A layer in the clamped stack on top of an air compressor's barrel, between the barrel's end face (the datum) and a flat plate with a thin reed valve.

- Inside it lies an O-ring of 37 mm bore and 1.5 mm cord, round a lip on the barrel that is 37 mm across and 1.1 mm high. The ring should be squeezed by about a fifth.
- At the top of its stroke the piston stands 0.6 mm above the datum. It rocks with its rod, so just before and after that one edge stands higher, at 0.8 mm. It must never touch the reed, but space left above it costs air.
- Four M4 screws pass at the corners of a 34 mm square. The plates above are 48 mm square.
- The air is at up to 8 bar and some 170 °C. The finned barrel below should help to cool the plates above.
- Two a year.

Thickness does three jobs here. At 1.21 mm the O-ring is squeezed by (1.5 − 1.21) / 1.5 = 19 %. The reed plate clears the barrel's lip by 0.11 mm, so the stack clamps on the spacer. The piston stops 0.6 mm under the reed, which keeps the lost space small. As it rocks, its higher edge still passes 1.21 − 0.79 = 0.42 mm under the reed plate.

Copper sheet holds that thickness under hot screws, where a plastic shim would creep, and leads heat from the valve plates down into the barrel. I laser-cut it, as two a year justify no punch.

The outline is 48 mm square with 5 mm corners, like the plates above. The 41 mm hole is the ring's outer wall. Uncompressed, the ring measures 40 mm outside, so it has room to spread. Between this hole and each 4.5 mm screw hole 1.3 mm of metal is left, so the hole can't grow much.

CAD program (CadQuery, mm):

```python
"""Head spacer. Keeps the valves clear of the piston, and is the outer wall of the O-ring that seals them."""

import cadquery as cq

CLEAR = {3: 3.4, 4: 4.5, 5: 5.5, 6: 6.6}
RING_ROOM = 41
SHIM_T = 1.21
HEAD_W = 48
HEAD_CORNER = 5
TIE = 17
TIES = [(x, y) for x in (-TIE, TIE) for y in (-TIE, TIE)]


def head_plate(thick, opening):
    """One layer of the stack that the tie screws clamp on the barrel."""
    return (
        cq.Workplane("XY")
        .box(HEAD_W, HEAD_W, thick, centered=(True, True, False))
        .edges("|Z")
        .fillet(HEAD_CORNER)
        .faces(">Z")
        .workplane(origin=(0, 0, 0))
        .hole(opening)
        .pushPoints(TIES)
        .hole(CLEAR[4])
    )


result = head_plate(SHIM_T, RING_ROOM)
```
